This part closes the underside of a table-top robot's round base and carries its four feet and a 75 g steel plate; 30,000 are needed a year, for dry rooms. With z up from the table and the origin at the base's centre, the drum above has a skirt of 137 mm bore ending at z 6, and four bosses ending at z 11 at (±36, ±46) for 2.6 x 10 mm screws from below; the feet have 3.4 mm stems that grip a 2 mm panel with its underside at z 1.5, at (±51, ±29.5); the plate, 96 x 50 mm, lies at z 8 with holes at (±36, 0) for 2.2 x 7 mm screws; and a circuit board hangs at z 12. A 110 N push on the robot's head, with its own weight, puts about 29 N on each foot.

The feet push up on a thin floor, while the drum holds it only at four screws. I mould it in ABS with a 2 mm floor, which the feet's grooves require. A ring rib at 54.5 mm radius rises to z 10. It joins the screw wells and passes about 1.4 mm inside the feet's barbs, so it stiffens the floor between foot and screw.

The wells sink the screw heads and leave a 2 mm floor under them, so 8 mm of each screw reaches the drum's boss. Two bosses and two ribs, 2 mm wide at x ±20, hold the steel plate at z 8.

The edge curves up from the flat at 62 mm radius to a rim of 67.9 mm, about 0.5 mm inside the skirt. The mould's gate is on this rim, where the drum hides its mark. Everything draws along z, without slides.

CAD program (CadQuery, mm):

```python
"""Base bottom."""

import math
import cadquery as cq

SIDES = (1, -1)  # the robot's left (+x) and right
DRAFT = 0.7
SHELL_SCREW = dict(d=2.6, length=10, pilot=2.05, clear=3.0, boss=5.4, bore=5.6)
SMALL_SCREW = dict(d=2.2, length=7, pilot=1.75, clear=2.6, boss=4.6, bore=4.8)
TOWER_WALL, TOWER_FLOOR = 1.4, 2.0
BASE_SKIRT_Z = 6
BOTTOM_Z, BOTTOM_FLAT_R, BOTTOM_R, BOTTOM_RIM_Z = 1.5, 62, 67.9, 9
BOTTOM_RIB_R, BOTTOM_RIB_Z = 54.5, 10  # a ring rib from the screw wells past the feet
FOOT_STEM_D = 3.4
FEET = [(s * 51, t * 29.5) for s in SIDES for t in SIDES]
BASE_SCREWS, BASE_BOSS_Z = [(s * 36, t * 46) for s in SIDES for t in SIDES], 11
BALLAST_W = 50
BALLAST_Z = 8
BALLAST_SCREW_X = 36


def slope(degrees):
    return math.tan(math.radians(degrees))


def rod(at, d, length, draft=0):
    """A round of diameter d at its tip, which runs down from there and widens by the draft."""
    tip, down = cq.Vector(*at), cq.Vector(0, 0, -1)
    if draft:
        solid = cq.Solid.makeCone(d / 2, d / 2 + length * slope(draft), length, tip, down)
    else:
        solid = cq.Solid.makeCylinder(d / 2, length, tip, down)
    return cq.Workplane(obj=solid)


def rib(x, width, length, tip, root, draft=0.6):
    """A wall along y, at size on its tip and thicker toward its root."""
    grow = (tip - root) * slope(draft)
    return (
        cq.Workplane("XY", origin=(x, 0, root))
        .rect(width + 2 * grow, length + 2 * grow)
        .extrude(tip - root, taper=draft)
    )


def boss(at, screw, length):
    return rod(at, screw["boss"], length, DRAFT)


def pilot(at, screw, depth):
    """The hole that a screw forms its thread in, with draft and a lead-in."""
    return rod(at, screw["pilot"] + 0.07, depth, -0.55).union(rod(at, screw["d"] + 0.2, 0.4, -40))


def tower(at, screw, length):
    """The sleeve down which a screw reaches its boss."""
    return rod(at, screw["bore"] + 2 * TOWER_WALL, length, DRAFT)


def tower_bore(at, screw, length):
    x, y, z = at
    return rod((x, y, z - TOWER_FLOOR), screw["bore"], length, DRAFT).union(
        rod((x, y, z + 1), screw["clear"], 2 * TOWER_FLOOR)
    )


floor = BOTTOM_Z + 2
bottom = (
    cq.Workplane("XZ")
    .moveTo(0, BOTTOM_Z)
    .lineTo(BOTTOM_FLAT_R, BOTTOM_Z)
    .threePointArc((65.8, 2.9), (BOTTOM_R - 0.1, BASE_SKIRT_Z))
    .lineTo(BOTTOM_R, BOTTOM_RIM_Z)
    .lineTo(BOTTOM_R - 2, BOTTOM_RIM_Z)
    .lineTo(BOTTOM_R - 2.1, BASE_SKIRT_Z + 0.4)
    .threePointArc((64.5, 4.4), (BOTTOM_FLAT_R - 0.2, floor))
    .lineTo(0, floor)
    .close()
    .revolve(360, (0, 0), (0, 1))
)
for x, y in BASE_SCREWS:
    bottom = bottom.union(tower((x, y, BASE_BOSS_Z), SHELL_SCREW, BASE_BOSS_Z - floor + 0.5))

ring_rib = (
    cq.Workplane("XZ")
    .polyline([
        (BOTTOM_RIB_R - 0.7, floor),
        (BOTTOM_RIB_R + 0.7, floor),
        (BOTTOM_RIB_R + 0.6, BOTTOM_RIB_Z),
        (BOTTOM_RIB_R - 0.6, BOTTOM_RIB_Z),
    ])
    .close()
    .revolve(360, (0, 0), (0, 1))
)
bottom = bottom.union(ring_rib)
for x, y in BASE_SCREWS:
    bottom = bottom.cut(tower_bore((x, y, BASE_BOSS_Z), SHELL_SCREW, BASE_BOSS_Z))

for s in SIDES:
    seat = (s * BALLAST_SCREW_X, 0, BALLAST_Z)
    bottom = (
        bottom.union(boss(seat, SMALL_SCREW, BALLAST_Z - floor + 0.5))
        .union(rib(s * 20, 2, BALLAST_W, BALLAST_Z, floor - 0.5))
        .cut(pilot(seat, SMALL_SCREW, 5.5))
    )

foot_holes = cq.Workplane("XY").pushPoints(FEET).circle(FOOT_STEM_D / 2).extrude(floor + 1)
result = bottom.cut(foot_holes)
```
